- Job: the fairing between a drone's fuselage and fin. It also carries the tailplane's pivot.
- Datum: front edge and tube axis; x aft, z up.
- A 28 mm carbon tube runs right through on the axis and takes the tail's bending.
- Front: outline 58 wide, z -17.5 to 49.5. A spigot enters 39.7 deep, 2.2 inside that outline. Its 9 mm spring button stands on the right at x 14.7, z 14.5.
- A servo frame bears at x 42, with two 2.9 mm tapping screws at y ±20.5, z 9.5. It passes the tail's twist on to the fuselage.
- Rear: bonded to the fin at x 377.7, about 41 wide.
- Tailplane rocker: 20 wide, 3 mm pin at x 329.7, z 37.5, swinging 15° each way. Its table is 28 wide, from 10 ahead of the pin to 30 behind.
- A 2.5 mm thick pushrod runs aft, 3.4 right of centre. Leads pass under the tube.
- Load: 24 N of lift at the pivot, and up to 64 N along the pushrod. Outdoors, rain.
- 300 a year.

The tube takes the bending, so this piece has to hold its shape, carry the tailplane's pivot and pass on the tail's twist. A closed shell with frames and lugs inside would have to be split for a mould. Printed in PA12 powder it is one piece.

The wall is 0.9 mm, thickened to 1.7 mm at the mouth, where the spigot slides in with 0.5 mm to spare and the button bears on the edge of its hole. Four 1.2 mm frames end in collars 11 mm long, bored 28.1 mm for the glue. The rear three stop short of the belly, so the leads pass below.

A small pylon rises to the tailplane. Two lugs, each 3.8 mm thick, leave the rocker 0.2 mm a side. With the pushrod's pull, the right one carries up to about 43 N, under 4 MPa on the pin. Their 3.05 mm holes are reamed together in a jig, so that the pin turns freely. A slot in the second frame guides the pushrod.

The model, in build123d:

```python
"""Boom. A light shell with the tailplane's pylon, bonded on the carbon tube by its frames. The leads pass over the front frame and below the other three.
Here x is 848.3 more than in the brief, and z 13.5 less."""

import math
from bisect import bisect
from itertools import accumulate
from build123d import *

CUT = Mode.SUBTRACT
BOND = 0.1  # glue line
SEAM = 0.3  # gap between modules
SEAM_DRAFT = math.tan(math.radians(1.5))
POD_ROWS = [(0, -5, 9, 7, 2, 2), (5, -11, 18, 12, 2, 2), (18, -20, 29, 21, 2.1, 3), (48, -32, 45, 33, 2.2, 4), (110, -47, 68, 47, 2.3, 8),
            (180, -60, 89, 57, 2.4, 13), (230, -64, 103, 61, 2.5, 17), (275, -66, 122, 62, 2.5, 21), (325, -66, 133, 63, 2.6, 24), (385, -64, 135, 63, 2.6, 25),
            (440, -61, 125, 62, 2.6, 25), (472, -58, 108, 61, 2.6, 24), (500, -55, 92, 59, 2.6, 22), (560, -49, 81, 55, 2.5, 17), (640, -40, 65, 47, 2.3, 10),
            (720, -34, 51, 38, 2.2, 6), (790, -32, 42, 32, 2.1, 4), (848, -31, 36, 29, 2, 2)]
BOOM_ROWS = [POD_ROWS[-1], (980, -31, 26, 25, 2, -3), (1120, -32, 16, 22, 2, -8), (1280, -34, 5, 20, 2, -14), (1400, -35, 2, 18, 2, -16),
             (1460, -33, 0, 15, 2.2, -16), (1515, -28, -2, 9, 2.4, -15), (1553, -21, -8, 2, 2.4, -15)]
PYLON_ROWS = [(1108, 4, 15, 3, 2, 8), (1125, 0, 19, 10, 2.4, 8), (1150, -2, 21, 14, 3, 7), (1180, -3, 22, 15, 3.5, 6), (1205, -4, 19, 14, 3, 4), (1230, -4, 13, 9, 2.4, 2), (1250, -3, 5, 3, 2, 0)]
BOOM_WALL = 0.9
MOUTH_WALL = 1.7
PRINT_WALL = 1.2
BOOM_JOINT = POD_ROWS[-1][0]
FIN_JOINT = 1226  # a bonded seam under the tailplane
LINK_THICK = 2.5
PIN_D = 3
LINK_EYE = PIN_D + 0.05
ARM_UNDER = 0.7
RIB_DEPTH = 10
ELEVATOR_PIVOT = (1178, 0, 24)
ROCKER_HALF = 10
ROCKER_TABLE = (-10, 30, 14, 5.5)
LUG_RADIUS = 3.4
ELEVATOR_HORN = 16
ELEVATOR_SERVO_Y = 4
SPIGOT = (826, 888)
BOOM_BUTTON = (863, 1)
BUTTON_D = 9
TUBE_D = 28
TUBE_Z = -13.5
BOOM_FRAMES = (1030, 1160)
BOOM_COLLAR = 11
FRAME_SCREW = (20.5, -4)


def bar(x0, x1, y0, y1, z0, z1):
    low = (min(x0, x1), min(y0, y1), min(z0, z1))
    return Solid.make_box(abs(x1 - x0), abs(y1 - y0), abs(z1 - z0), Plane(low))


def rod(d, a, b, d_end=None):
    """A cylinder or cone from point a to point b."""
    run = Vector(b) - Vector(a)
    plane = Plane(a, z_dir=run)
    return Solid.make_cone(d / 2, d_end / 2, run.length, plane) if d_end else Solid.make_cylinder(d / 2, run.length, plane)


def prism(axis, points, a, b, radius=0):
    """A polygon drawn along "x" (points are y, z), "y" (x, z) or "z" (x, y), from a to b."""
    k = "xyz".index(axis)
    face = Face(Wire.make_polygon([(*p[:k], a, *p[k:]) for p in points]))
    if radius:
        face = face.fillet_2d(radius, face.vertices())
    return Solid.extrude(face, [(b - a) * (i == k) for i in range(3)])


def row_at(rows, s):
    """The row at station s, on curves that pass through the given rows and never overshoot them."""
    rates = [[(v - u) / (b[0] - a[0]) for u, v in zip(a, b)] for a, b in zip(rows, rows[1:])]
    slopes = [rates[0], *([2 * p * q / (p + q) if p * q > 0 else 0 for p, q in zip(a, b)] for a, b in zip(rates, rates[1:])), rates[-1]]
    k = min(max(bisect([r[0] for r in rows], s) - 1, 0), len(rows) - 2)
    h = rows[k + 1][0] - rows[k][0]
    t = (s - rows[k][0]) / h
    return [(1 + 2 * t) * (1 - t) ** 2 * a + t * (1 - t) ** 2 * h * p + t * t * (3 - 2 * t) * b + t * t * (t - 1) * h * q
            for a, b, p, q in zip(rows[k], rows[k + 1], slopes[k], slopes[k + 1])]


def stations(rows, a, b, step):
    """Stations from a to b: the rows' own, and more where those lie over a step apart."""
    given = [a, *(r[0] for r in rows if a + 2 < r[0] < b - 2), b]
    return [p + (q - p) * i / n for p, q in zip(given, given[1:]) for n in [math.ceil((q - p) / step)] for i in range(n)] + [b]


def inset_row(rows, x, wall):
    row, before, after = (row_at(rows, x + d) for d in (0, -0.5, 0.5))
    for i, sign in ((1, 1), (2, -1), (3, -1)):
        row[i] += sign * wall * math.hypot(1, after[i] - before[i])
    return row


def oval(x, z0, z1, half, n, mid, lean, side=1):
    """One side of a section, from the keel to the crown. It leans away from the centre plane, to meet the fuselage and the fin, which are moulded with that draft."""
    fine = []
    for k in range(-200, 201):
        t = k * math.pi / 400
        y, rise = half * abs(math.cos(t)) ** (2 / n) * (abs(k) < 200), abs(math.sin(t)) ** (2 / n)
        high = z1 - mid - lean * y if k > 0 else z0 - mid + lean * y
        fine.append(Vector(x, side * y, mid + high * rise))
    run = [0, *accumulate((b - a).length for a, b in zip(fine, fine[1:]))]
    spots = [(bisect(run, s := run[-1] * k / 14) - 1, s) for k in range(1, 14)]
    points = [fine[0], *(fine[i] + (fine[i + 1] - fine[i]) * ((s - run[i]) / (run[i + 1] - run[i])) for i, s in spots), fine[-1]]
    ways = [Vector(0, side * sign, lean) * (run[-1] / 14) for sign in (1, -1)]
    return Edge.make_spline(points, ways, parameters=list(range(15)), scale=False)


def hull(rows, wall=0.0, a=None, b=None, half=False, lean=0.0, step=35):
    """A smooth body through rows from x = a to b, less a wall. half: its right side only, which as a room reaches 1 past the centre plane."""
    wires = []
    for x in stations(rows, rows[0][0] if a is None else a, rows[-1][0] if b is None else b, step):
        row = inset_row(rows, x, wall)
        keel, crown, past = Vector(x, 0, row[1]), Vector(x, 0, row[2]), Vector(0, -1, 0)
        if half:
            rest = Wire.make_polygon([crown, crown + past, keel + past, keel] if wall else [crown, keel], close=False).edges()
        else:
            rest = [oval(*row, lean, -1)]
        wires.append(Wire([oval(*row, lean), *rest]))
    return Solid.make_loft(wires)


def boom(wall=0.0, a=None, b=None, half=False):
    return hull(BOOM_ROWS, wall, a, b, half, SEAM_DRAFT, 45)


def pylon(wall=0.0, a=None, b=None, half=False):
    return hull(PYLON_ROWS, wall, a, b, half, SEAM_DRAFT, 15)


def spanwise(d, x, z, y0, y1, d_end=None):
    return rod(d, (x, y0, z), (x, y1, z), d_end)


def on_tube(d, x0, x1):
    return rod(d, (x0, 0, TUBE_Z), (x1, 0, TUBE_Z))


ROD_Y = ELEVATOR_SERVO_Y + ARM_UNDER - 0.1 - LINK_THICK / 2
BOOM_FRAME_X = (SPIGOT[1] + SEAM, SPIGOT[1] + SEAM + 2)


def frame_screw_holes(d, x0, x1):
    y, z = FRAME_SCREW
    return [rod(d, (x0, s * y, z), (x1, s * y, z)) for s in (1, -1)]


(x, _, z), (x0, x1, half, _), mouth = ELEVATOR_PIVOT, ROCKER_TABLE, BOOM_FRAME_X[1]
a, b, gap = BOOM_JOINT + SEAM, FIN_JOINT - BOND / 2, ROCKER_HALF + 0.2
frames = [(mouth, 1, -40, FRAME_SCREW[1]), (BOOM_FRAMES[0], 1, TUBE_Z + 4, 40), (BOOM_FRAMES[1], 1, TUBE_Z - 4, 40), (b, -1, TUBE_Z - 4, 40)]  # x, side of the collar, from z, to z
plates = [bar(at, at + s * PRINT_WALL, -40, 40, low, top) for at, s, low, top in frames]
plates += [bar(mouth, mouth + RIB_DEPTH, -40, 40, FRAME_SCREW[1] - 3.5, FRAME_SCREW[1] + 3.5), *[bar(x - 9, x + 9, s * gap, s * 40, 3, 40) for s in (1, -1)]]
collars = [on_tube(TUBE_D + 2 * PRINT_WALL, at, at + s * BOOM_COLLAR) & bar(a, b, -40, 40, low, 40) for at, s, low, _ in frames]
room = boom(MOUTH_WALL, a, mouth).fuse(boom(BOOM_WALL, mouth, b), pylon(BOOM_WALL, 1114, b)).cut(*plates, *collars)
lugs = [prism("y", [(x - 8, z - 10), (x + 8, z - 10), (x + 3, z + 1.5), (x - 3, z + 1.5)], s * gap, s * half) + spanwise(2 * LUG_RADIUS, x, z, s * gap, s * half) for s in (1, -1)]
with BuildPart() as part:
    add([boom(0, a, b), pylon(0, None, b), *lugs])
    add(room, mode=CUT)
    add(bar(x + x0 - 2.5, x + x1 + 2.5, -gap, gap, z - 11, 40), mode=CUT)
    add(on_tube(TUBE_D + BOND, mouth, b), mode=CUT)
    add(bar(BOOM_FRAMES[0] - 1, x, ROD_Y - LINK_THICK / 2 - 0.5, ROD_Y + LINK_THICK / 2 + 0.5, 3.5, 14), mode=CUT)
    add(bar(BOOM_FRAMES[0] - 1, BOOM_FRAMES[0] + 3, ROD_Y - LINK_THICK / 2 - 0.5, ROD_Y + LINK_THICK / 2 + 0.5, 3.5, 19.5), mode=CUT)  # guides the rod
    add([spanwise(LINK_EYE, x, z, -20, 20), spanwise(4, x, z - ELEVATOR_HORN, -30, 30)], mode=CUT)  # for the rocker's two pins
    add(spanwise(BUTTON_D + 0.4, BOOM_BUTTON[0] + 0.15, BOOM_BUTTON[1], 24, 32), mode=CUT)  # the button bears on its front edge
    add(frame_screw_holes(2.3, mouth, mouth + RIB_DEPTH), mode=CUT)

result = part.part
```
